- Holds a pair of 7001 angular contact bearings in their housing while the shaft turns at 3,000 rpm.
- Datum: the outer face of the pair at nominal width, measured outward along the shaft. The pair may be up to 0.3 mm narrower.
- Housing: 28 mm bore ending at 2 mm, where a flat-bottomed recess of 41 mm diameter begins. Four M3 threads in that floor, on a 34 mm circle, 90° apart.
- Only the outer ring may be touched; its face begins at 23 mm diameter.
- A 16 mm spacer turns with the shaft, from 0 to 9 mm. A 24 mm lock nut follows it.
- Another part closes the recess from 10.5 mm outward, beyond 36 mm diameter. Screw heads must stay below it.
- Axial push from the bearings: up to 2,150 N.
- Yearly need: 1,200.

Everything here but the screw holes is round and concentric, so it is turned from C45 bar, with spigot, flange and bore in one chucking, then drilled and blackened.

The 27.9 mm spigot centres it in the housing bore and presses on the outer ring. It is 2.4 mm long against 2 mm of bore, so the flange stands 0.4 mm off the recess floor. Even with a pair 0.3 mm narrow, the screws clamp the rings and not the housing. A 23.5 mm relief through the spigot keeps it off everything inside the outer ring's face.

The 17 mm bore gives the spacer 0.5 mm all round. The flange is 40 mm across and 4 mm thick, which puts 3 mm M3 heads at 9.4 mm, 1.1 mm below the next part. Each of the four screws takes 540 N, or 107 MPa.

The model, in FreeCAD:

```python
"""Bearing cover; z points outward along the shaft from the flange's inner face, 2.4 mm outside the brief's datum."""

import FreeCAD as App
import Part
from FreeCAD import Vector

STROKE = 200
OVERTRAVEL = 5  # at each end, up to the bumpers
TRAVEL = STROKE / 2 + OVERTRAVEL
CLEARANCE = {3: 3.4, 4: 4.5, 5: 5.5}  # ISO 273 medium
BODY_L = 410
SLIDER_L = 110
LIP_T = 2
BUMPER_L = 27
BUMPER_IN = 4
BLOCK_BOSS = BODY_L / 2 - TRAVEL - SLIDER_L / 2 - (BUMPER_L - BUMPER_IN)
BEARING_W = 8
FIXED_D = 28
FIXED_X = BUMPER_IN + LIP_T - BLOCK_BOSS
RECESS_X = 2
RETAINER_D, RETAINER_T, RETAINER_BORE, RETAINER_RELIEF = 40, 4, 17, 23.5
RETAINER_SPIGOT_D, RETAINER_GAP = FIXED_D - 0.1, 0.4  # the gap lets it clamp the outer rings at their narrowest
RETAINER_SPIGOT_L = RECESS_X + RETAINER_GAP - FIXED_X - 2 * BEARING_W
RETAINER_SCREWS = [(0, 17), (17, 0), (0, -17), (-17, 0)]

bottom = Vector(0, 0, -RETAINER_SPIGOT_L)
height = RETAINER_SPIGOT_L + RETAINER_T

flange = Part.makeCylinder(RETAINER_D / 2, RETAINER_T)
spigot = Part.makeCylinder(RETAINER_SPIGOT_D / 2, RETAINER_SPIGOT_L, bottom)
cover = flange.fuse(spigot).removeSplitter()
rims = [
    e for e in cover.Edges
    if abs(e.CenterOfMass.z + RETAINER_SPIGOT_L) < 1e-4 or abs(e.CenterOfMass.z - RETAINER_T) < 1e-4
]
cover = cover.makeChamfer(0.3, rims)

holes = [
    Part.makeCylinder(RETAINER_RELIEF / 2, RETAINER_SPIGOT_L, bottom),  # the relief clears the inner rings
    Part.makeCylinder(RETAINER_BORE / 2, height + 2, bottom - Vector(0, 0, 1)),
]
for x, y in RETAINER_SCREWS:
    holes.append(Part.makeCylinder(CLEARANCE[3] / 2, RETAINER_T + 2, Vector(x, y, -1)))
for hole in holes:
    cover = cover.cut(hole)

result = cover.removeSplitter()
Part.show(result)
```
